Four sheet brackets stand side by side in a pump controller, 138 mm high on bent feet. We need one piece that ties their tops to two cross walls, and comes off so that a bracket can be lifted out.

Take x from the box's centreline, right positive seen from behind, depth back from the fan bulkhead's rear face, and height from the bracket tops.

- Brackets: an M3 thread in each top, 56 mm back, at x = -87, -43.5, 0 and 50.
- Bulkhead: a 3.8 mm hole at x = -82, 6 mm down. A screwdriver reaches it only from the front.
- Baffle: rear face 37 mm back, M3 thread at x = 82, 6 mm down, reached from behind.
- Fan: lifts out between x = -64 and 16, up to 25 mm back.
- Cover: 6.9 mm above the brackets, sides at x = ±99.8.

With the box on its side, allow half its 6.6 kg, 32 N, sideways. Make 600 a year, for dry rooms.

One flat strip can reach all four brackets, since their threads lie in one line. It is 194 x 16 mm, laser-cut from 1 mm DC01 steel, bent twice and zinc-plated.

A tongue at each end runs forward to its wall and turns down 14 mm, which puts a screw 6 mm below the bracket tops. The left tongue is the long one, 48 mm from strip to bulkhead. It stays 3 mm clear of the fan's path, so the fan comes out with the bar in place.

Both tongues are 30 mm wide, because sideways load bends them in their own plane. If the long one takes all 32 N at 56 mm, that is 1,800 N mm, or 12 MPa. The steel yields at 140 MPa or more.

The bulkhead screw comes from the front, and a loose nut behind it would be hard to hold, so the left tongue has a clinch nut. The other five holes are 3.8 mm, and their play takes up small errors in the bent brackets. Screw heads end 3.5 mm below the cover.

The part in OpenSCAD (millimetres):

```openscad
// Tie bar. x is as in the brief; y runs forward, with the bulkhead's rear face at 353;
// z runs up, with the bracket tops at 154.

$fn = 96;

T = 1;
BEND_R = 1;
FLANGE = 14;
SCREW_IN = 7;
CLEAR_M3 = 3.8;
CLINCH_M3 = 4.2;
BULKHEAD_Y = 353;
BAFFLE_Y = 316;
WALL_TOP = 154;
WALL_END = 312;
TAB_L = 30;
BAR_W = 16;
BAR_TONGUE_X = 82;
CARD_PITCH = 43.5;
CARD_X = [for (i = [0:2]) -94 + i * CARD_PITCH];
SUPPLY_WALL_X = 57;

TAB_X = [for (x = CARD_X) x + SCREW_IN, SUPPLY_WALL_X - SCREW_IN];
TAB_Y = WALL_END - TAB_L / 2;
TOP = WALL_TOP + T;

// Points of a quarter bend, from the top round to the outside.
function bend(c, r) = [for (i = [0:$fn / 4]) let (a = i * 360 / $fn) c + r * [sin(a), cos(a)]];

function reversed(v) = [for (i = [len(v) - 1:-1:0]) v[i]];

// A tongue centred on x, running forward from the bar and bent down with its outer face at y.
module tongue(x, y) {
    c = [y - T - BEND_R, WALL_TOP - BEND_R];
    translate([x - TAB_L / 2, 0, 0])
        rotate([90, 0, 90])
            linear_extrude(TAB_L)
                polygon(concat(
                    [[TAB_Y, TOP]],
                    bend(c, BEND_R + T),
                    [[y, TOP - FLANGE], [y - T, TOP - FLANGE]],
                    reversed(bend(c, BEND_R)),
                    [[TAB_Y, WALL_TOP]]
                ));
}

// A hole through the sheet, centred on its thickness.
module pierce(d) {
    cylinder(d = d, h = 3 * T, center = true);
}

difference() {
    union() {
        translate([-BAR_TONGUE_X - TAB_L / 2, TAB_Y - BAR_W / 2, WALL_TOP])
            cube([2 * BAR_TONGUE_X + TAB_L, BAR_W, T]);
        tongue(-BAR_TONGUE_X, BULKHEAD_Y);
        tongue(BAR_TONGUE_X, BAFFLE_Y);
    }

    for (x = TAB_X)
        translate([x, TAB_Y, WALL_TOP + T / 2])
            pierce(CLEAR_M3);

    translate([BAR_TONGUE_X, BAFFLE_Y - T / 2, TOP - SCREW_IN])
        rotate([90, 0, 0])
            pierce(CLEAR_M3);

    translate([-BAR_TONGUE_X, BULKHEAD_Y - T / 2, TOP - SCREW_IN])
        rotate([90, 0, 0])
            pierce(CLINCH_M3);
}
```
